Ten large fangs stand out among the upper teeth of a life-size dinosaur's open mouth, each showing about 50 mm. A tooth is glued into a 6.3 mm hole through a soft gum 8 mm thick, and the holes follow the jaw's edge about 20 mm apart, with teeth up to 16 mm across beside it. It carries no working load but may be knocked in cleaning, and it sits in rain and sun. Parks will want spares, on top of the 400 a year for new figures.

Four hundred small curved pieces a year don't call for a mould, and resin printing gives a smooth surface with no parting line to clean off. Spares come from the same file. Bare printed resin yellows and turns brittle in the sun, so each tooth, spares too, gets a clear outdoor lacquer with a UV blocker. The peg and the flat of the root stay bare for the glue.

The tooth is 52 mm long and oval at the root, 16 × 13 mm. At a spacing of 20 mm that leaves about 4 mm to a neighbour of the same size. It stays thick for the first third and then tapers, with its point curved over by 7 mm, so it reads as a fang and not a cone. The point ends almost 2 mm thick. A needle tip would chip at the first knock and could scratch a cleaner's hand.

A peg of 6 mm diameter and 7 mm length sits under the root. In the 6.3 mm hole it leaves a thin gap for glue, and it stops 1 mm short of the gum's far side. The root's wide shoulder rests on the gum, hides the hole and takes sideways knocks.

The model, in build123d:

```python
"""Long tooth."""

import math
from itertools import pairwise
from build123d import *

TEETH = {"Long tooth": (52, 8, 6.5, 7), "Middle tooth": (38, 7, 6, 5), "Short tooth": (26, 6, 5, 3)}
PEG_D, PEG_L = 6, 7


def stations(rows, step, pitch):
    """Sections on curves through the rows that never overshoot them, each with its distance along the body and its fold."""
    gaps = [max(math.dist(a[:2], b[:2]), math.dist(a[2:4], b[2:4]), abs(a[4] - b[4])) for a, b in pairwise(rows)]
    rates = [[(v - u) / h for u, v in zip(a[:6], b[:6])] for (a, b), h in zip(pairwise(rows), gaps)]
    slopes = [rates[0], *([2 * p * q / (p + q) if p * q > 0 else 0 for p, q in zip(a, b)] for a, b in pairwise(rates)), rates[-1]]
    out = []
    for k, h in enumerate(gaps):
        count = 2 * max(round(h / pitch), 1) if rows[k][6] else max(round(h / step), 1)
        for i in range(count):
            t = i / count
            row = [(1 + 2 * t) * (1 - t) ** 2 * a + t * (1 - t) ** 2 * h * p + t * t * (3 - 2 * t) * b + t * t * (t - 1) * h * q
                   for a, b, p, q in zip(rows[k], rows[k + 1], slopes[k], slopes[k + 1])]
            out.append((sum(gaps[:k]) + t * h, row, rows[k][6] * (i % 2)))
    return [*out, (sum(gaps), rows[-1], 0)]


def on_section(row, angle, inset=0, relief=()):
    """The point of a row at an angle from its upper edge, inset from the surface."""
    a, b, full = Vector(row[0], 0, row[1]), Vector(row[2], 0, row[3]), row[5]
    c, s = math.cos(math.radians(angle)), round(math.sin(math.radians(angle)), 12)
    r = (abs(c) ** full + abs(s) ** full) ** (-1 / full)
    p, y = (a + b) / 2 + (a - b).normalized() * (((a - b).length / 2 - inset) * c * r), (row[4] - inset) * s * r
    for x, z, long, high, slope, height in relief:
        d = Vector(p.X - x, p.Z - z).rotate(Axis.Z, -slope)
        y += height * math.exp(-math.hypot(d.X / long, d.Y / high) ** 3) * min(1, 2 * s * r)
    return Vector(p.X, y, p.Z)


def spans(points, marks, square=False):
    """The cubic spans of a smooth curve through points; square: it leaves the XZ plane at right angles."""
    near = [(max(k - 1, 0), min(k + 1, len(points) - 1)) for k in range(len(points))]
    ways = [(points[j] - points[i]) / (marks[j] - marks[i]) for i, j in near]
    if square:
        ways[0], ways[-1] = (Vector(w.X / 5, w.Y, w.Z / 5) for w in (ways[0], ways[-1]))  # the fifth leaves draft
    thirds = [(b - a) / 3 for a, b in pairwise(marks)]
    return [[points[k], points[k] + ways[k] * h, points[k + 1] - ways[k + 1] * h, points[k + 1]] for k, h in enumerate(thirds)]


def closed(faces):
    solid = Solid(Shell(faces))
    return solid if solid.volume > 0 else Solid(solid.wrapped.Reversed())


def skinned(sections, marks, sides):
    """A smooth solid lofted through sections that start and end on the XZ plane, on one side of it or on both."""
    faces, rims = [], []
    for side in sides:
        curves = [spans([Vector(p.X, side * p.Y, p.Z) for p in s], range(len(s)), True) for s in sections]
        strips = [[spans([c[j][k] for c in curves], marks) for k in range(4)] for j in range(len(curves[0]))]
        faces += [Face.make_bezier_surface(list(patch)) for strip in strips for patch in zip(*strip)]
        rims.append([[Edge.make_bezier(*span) for span in curve] for curve in (curves[0], curves[-1], strips[0][0], strips[-1][3])])
    if len(sides) == 2:
        return closed(faces + [Face(Wire(rims[0][k] + rims[1][k])) for k in (0, 1)])
    (first, last, upper, lower), chords = rims[0], [Edge.make_line(s[0], s[-1]) for s in (sections[0], sections[-1])]
    return closed(faces + [Face(Wire(edges)) for edges in (first + chords[:1], last + chords[1:], upper + chords + lower)])


def flesh(rows, sides=(1, -1), step=120, pitch=60, around=6, relief=(), fade=False):
    """fade: the folds die out toward the upper and the lower edge."""
    found = stations(rows, step, pitch)
    shares = [min(1, (1.2 * math.sin(math.pi * k / around)) ** 6) if fade else 1 for k in range(around + 1)]
    sections = [[on_section(row, 180 * k / around, fold * share * (0.65 + 0.35 * math.sin(1.1 * k + 1.3 * i)), relief) for k, share in enumerate(shares)]
                for i, (_, row, fold) in enumerate(found)]
    return skinned(sections, [mark for mark, _, _ in found], sides)


def rod(start, way, length, d):
    return Solid.make_cylinder(d / 2, length, Plane(Vector(start), z_dir=way))


def spike(length, high, wide, curve):
    """A claw, horn or tooth along x that curves toward -z, with the peg by which it is glued in."""
    rows = [(length * t, high * f - curve * t * t, length * t, -high * f - curve * t * t, wide * f, 2, 0)
            for t, f in ((0, 1), (0.35, 0.9), (0.7, 0.55), (1, 0.12))]
    with BuildPart() as piece:
        add(flesh(rows, around=3))
        add(rod((0, 0, 0), (-1, 0, 0), PEG_L, PEG_D))
    return piece.part


result = spike(*TEETH['Long tooth'])
```
